The last link of a robot finger needs a core. A cord with up to 475 N pulls it shut. Datum: its joint; x back, y across, z to the fingertip.

- Joint: 4 mm shaft; the next link's tongue is 7.6 mm wide, and its flat end stops this core at z 7.5 when the finger is straight. Flanged bushes, 6 mm outside, 3.7 mm long, flange 7.2 × 0.6, ends at y ±3.9 and ±7.6.
- Cord: in the middle, 3 mm in front of the joint, then over a guide pulley (8 mm across, 3 mm wide, 3 mm axle) at (0.3, 9.8), to a 5 mm pin at (−1.5, 23.9). Two rubber ovals hold the pin: 7 mm wide, reaching 3.5 mm above its axis and 5.5 mm below.
- Front: sensor board 16 × 15.6 mm, centred at z 16.3, with parts 1.6 mm deep behind it, and a rubber pad.
- Cover: inner walls at y ±9.53, M2 screws at (3.7, 10.7) and (3.7, 22).
- Back: rubber return band 7.5 × 1.5 mm, clamp 18.2 × 4 mm, M2 screws 14 mm apart.

Thirty a year.

Pin, pulley and joint all load this core within 24 mm, so it is one piece of 7075-T6, milled and black anodised. It is 19 mm wide and just slides into the cover.

The fork's cheeks are 3.5 mm thick, reamed to 6 mm for the bushes and spot-faced 0.6 mm deep, so the flanges end flush.

A slot 3.2 mm wide, open at the front, takes the pulley and the cord. Across it runs an oval hole, 7 × 9 mm, for the rubber that holds the pin. The longer side points to the joint, where the cord pulls.

The front is flat at x −6.1 for the sensor board, with pockets 1.6 mm deep for its parts. Above that the nose is round, at 11.3 mm radius, so that the pad can wrap it.

At the back, a post up to z 12.5 carries the band's clamp. A channel 0.7 mm deep squeezes the 1.5 mm band to about half, since rubber thins when stretched. The band leaves over an edge rounded at 1.5 mm.

CAD program (FreeCAD, mm):

```python
"""Tip."""

import math
import FreeCAD as App
import Part
from FreeCAD import Vector

LINK = 35
BODY_LOW = 7.5
CORE_HALF = 9.5
LOBE_R, ROOT_R = 5.5, 2.1
FORK_IN = 4.1
FORK_OUT = 7.6
SLOT_HALF = 1.6
TIP_CENTRE = (4.5, 20.3)
TIP_FRONT, TIP_NOSE_R, TIP_NOSE_CORNER, TIP_BACK, TIP_POST = -6.1, 11.3, 1.8, 10.3, 12.5
TIP_GUIDE, ANCHOR = (0.3, 9.8), (-1.5, 23.9)      # the guide pulley stands close over the joint, and keeps the cord near the joint as it bends
TIP_SLOT_BACK, TIP_SLOT_TOP = 5, 22.5
TIP_BAND_R = 1.5                                  # the edge over which the band leaves the tip
TIP_SCREWS = [(3.7, 10.7), (3.7, 22)]
BUFFER_D = 7
BUFFER_OVAL = 2
SENSOR_HIGH = 15.6
TIP_SENSOR_Z = 16.3
TIP_CHIP_TOP = 19                                 # the pockets behind the tip's board end under the buffers
TIP_PAD_RELIEF = 0.25                             # the tip's board has no socket, and the core stands off its bare pads
SLIP = 0.02
FLANGE_ROOM = 8
AXLE_D = 3
BAND_WIDE = 10
TIP_GAP = 0.7
CLAMP_HIGH = 4
CLAMP_PITCH = 14
TIP_CLAMP = TIP_POST - CLAMP_HIGH / 2
BUSH_D = 6
BUSH_FLANGE = (7.2, 0.6)
PITCH = {2: 0.4, 2.5: 0.45, 3: 0.5}
LEAD_IN = 0.3
X = Vector(1, 0, 0)
Y = Vector(0, 1, 0)
Z = Vector(0, 0, 1)
SIDES = (1, -1)
DIAGONAL = math.sqrt(0.5)


def drill(shape, holes):
    """Cuts holes: "flat" bottomed, a blind "tap", "ream" right through, or a 90 degree "sink"."""
    for kind, d, at, way, depth in holes:
        at = Vector(*at)
        if kind == "sink":
            shape = shape.cut(Part.makeCone(d / 2, d / 2 - depth, depth, at, way))
            continue
        shape = shape.cut(Part.makeCylinder(d / 2, depth, at, way))
        if kind == "tap":
            shape = shape.cut(Part.makeCylinder((d - PITCH[d]) / 2, depth + 2 * PITCH[d], at, way))
        if kind == "ream":
            shape = shape.cut(Part.makeCone(d / 2 + LEAD_IN, d / 2, LEAD_IN, at, way))
    return shape


def block(xs, ys, zs):
    return Part.makeBox(abs(xs[1] - xs[0]), abs(ys[1] - ys[0]), abs(zs[1] - zs[0]), Vector(min(xs), min(ys), min(zs)))


def line(start, end):
    return Part.LineSegment(start, end).toShape()


def arc(start, middle, end):
    return Part.Arc(start, middle, end).toShape()


def prism(face, half):
    """A face in the XZ plane, extruded to both sides."""
    return face.translated(Y * -half).extrude(Y * (2 * half))


def outline(corners):
    """A face in the XZ plane through square corners (x, z), or (x, z, radius) where a corner is rounded."""
    points = [Vector(c[0], 0, c[1]) for c in corners]
    edges, ends = [], []
    for i, corner in enumerate(corners):
        at = points[i]
        if len(corner) == 2:
            ends.append((at, at))
            continue
        before = (points[i - 1] - at).normalize() * corner[2]
        after = (points[(i + 1) % len(points)] - at).normalize() * corner[2]
        edges.append(arc(at + before, at + (before + after) * (1 - DIAGONAL), at + after))
        ends.append((at + before, at + after))
    for i in range(len(ends)):
        edges.append(line(ends[i - 1][1], ends[i][0]))
    return Part.Face(Part.Wire(Part.sortEdges(edges)[0]))


def slot(low, high, side):
    """An upright slot between two centres, with side as the vector from its middle to its flank."""
    up = Z * side.Length
    return Part.Face(Part.Wire([
        arc(high + side, high + up, high - side),
        line(high - side, low - side),
        arc(low - side, low - up, low + side),
        line(low + side, high + side)]))


NOSE_START, NOSE_BACK = TIP_CENTRE[1] + math.sqrt(TIP_NOSE_R ** 2 - (TIP_CENTRE[0] - TIP_FRONT) ** 2), TIP_CENTRE[0] + TIP_NOSE_CORNER


def tip_nose():
    """The fingertip's side: an arc over the front, a round top, and a straight back."""
    x, z = TIP_CENTRE
    radius, corner = TIP_NOSE_R, TIP_NOSE_CORNER
    start = Vector(TIP_FRONT, 0, NOSE_START)
    top, back = Vector(x, 0, z + radius), Vector(NOSE_BACK, 0, z + radius - corner)
    low_back, low_front = Vector(NOSE_BACK, 0, BODY_LOW), Vector(TIP_FRONT, 0, BODY_LOW)
    return Part.Face(Part.Wire([
        arc(start, Vector(x - radius * DIAGONAL, 0, z + radius * DIAGONAL), top),
        arc(top, Vector(x + corner * DIAGONAL, 0, z + radius - corner + corner * DIAGONAL), back),
        line(back, low_back),
        line(low_back, low_front),
        line(low_front, start)]))


def band_seat(floor, low, high):
    """The channel of the bands in a back. The clamp is screwed down on the lands beside it, which set the squeeze."""
    return block((floor, 20), (-BAND_CHANNEL, BAND_CHANNEL), (low, high))


def neck(root):
    """The bar from a joint's middle to the body at root, with its fillets."""
    wide, deep = LOBE_R + ROOT_R + 0.2, root + 1
    return outline([(-LOBE_R, 0), (LOBE_R, 0), (LOBE_R, root, ROOT_R), (wide, root), (wide, deep), (-wide, deep), (-wide, root), (-LOBE_R, root, ROOT_R)])


def fork(front):
    """The fork at a phalanx's lower joint, under a body that begins at front."""
    left, right = X * -LOBE_R, X * LOBE_R
    lobe = Part.Face(Part.Wire([arc(left, Z * -LOBE_R, right), line(right, left)]))
    cheeks = prism(neck(BODY_LOW), FORK_OUT).fuse(prism(lobe, FORK_OUT)).removeSplitter()
    cheeks = cheeks.cut(block((-20, 20), (-FORK_IN, FORK_IN), (-20, BODY_LOW)))
    return cheeks.common(block((front, 20), (-20, 20), (-20, 20)))


def core_holes(screws, guide, back, clamp):
    shoulder = FORK_OUT - BUSH_FLANGE[1]
    holes = [("ream", BUSH_D, (0, shoulder, 0), Y * -1, shoulder + FORK_OUT), ("sink", BUSH_D + 2 * LEAD_IN, (0, -shoulder, 0), Y, LEAD_IN),
             ("ream", AXLE_D + SLIP, (guide[0], CORE_HALF, guide[1]), Y * -1, 2 * CORE_HALF)]
    for side in SIDES:
        holes.append(("flat", FLANGE_ROOM, (0, side * FORK_OUT, 0), Y * -side, BUSH_FLANGE[1]))
        holes += [("tap", 2, (x, side * CORE_HALF, z), Y * -side, 4.2) for x, z in screws]
        holes.append(("tap", 2, (back, side * CLAMP_PITCH / 2, clamp), X * -1, 4.2))
    return holes


def sensor_pockets(middle, top):
    # room behind a pressure board: for its chip, its lead, the lead's way out beside the fork, and its pads
    low, high = middle - SENSOR_HIGH / 2, middle + SENSOR_HIGH / 2
    return [((2.3, 8.2), (low + 0.6, top), 1.6), ((-7.6, -2.3), (BODY_LOW - 3, top), 1.6),
            ((-CORE_HALF - 2, -2.3), (BODY_LOW - 3, BODY_LOW + 3), 1.6), ((-3.7, 3.7), (top, high + 4), TIP_PAD_RELIEF)]


def pocket(face, ys, zs, depth):
    room = block((face - 1, face + depth), ys, zs)
    return room.makeFillet(1.3, [e for e in room.Edges if e.BoundBox.XLength > 0.1])


TIP_HOLES = core_holes(TIP_SCREWS, TIP_GUIDE, TIP_BACK, TIP_CLAMP)
BAND_CHANNEL = BAND_WIDE / 2 + 0.25

nose, cheeks = tip_nose(), fork(TIP_FRONT)
post = outline([(0, BODY_LOW), (TIP_BACK, BODY_LOW), (TIP_BACK, TIP_POST), (NOSE_BACK, TIP_POST, ROOT_R), (NOSE_BACK, TIP_POST + 3), (0, TIP_POST + 3)])
floor = TIP_BACK - TIP_GAP
edge = outline([(0, 0), (0, BODY_LOW), (floor, BODY_LOW, TIP_BAND_R), (floor, TIP_POST), (20, TIP_POST), (20, 0)])

core = prism(nose, CORE_HALF).fuse(prism(post, CORE_HALF)).removeSplitter()
core = core.fuse(cheeks).removeSplitter()
for room in sensor_pockets(TIP_SENSOR_Z, TIP_CHIP_TOP):
    core = core.cut(pocket(TIP_FRONT, *room)).removeSplitter()
cord_slot = slot(Vector(TIP_SLOT_BACK, 0, SLOT_HALF), Vector(TIP_SLOT_BACK, 0, TIP_SLOT_TOP - SLOT_HALF), Y * SLOT_HALF)
core = core.cut(cord_slot.extrude(X * -20))
buffer_slot = slot(Vector(ANCHOR[0], 0, ANCHOR[1] - BUFFER_OVAL), Vector(ANCHOR[0], 0, ANCHOR[1]), X * (BUFFER_D / 2))
core = core.cut(prism(buffer_slot, CORE_HALF))
core = core.cut(prism(edge, FORK_IN))
core = core.cut(band_seat(floor, 0, LINK)).removeSplitter()
core = drill(core, TIP_HOLES)

result = core.removeSplitter()
Part.show(result)
```
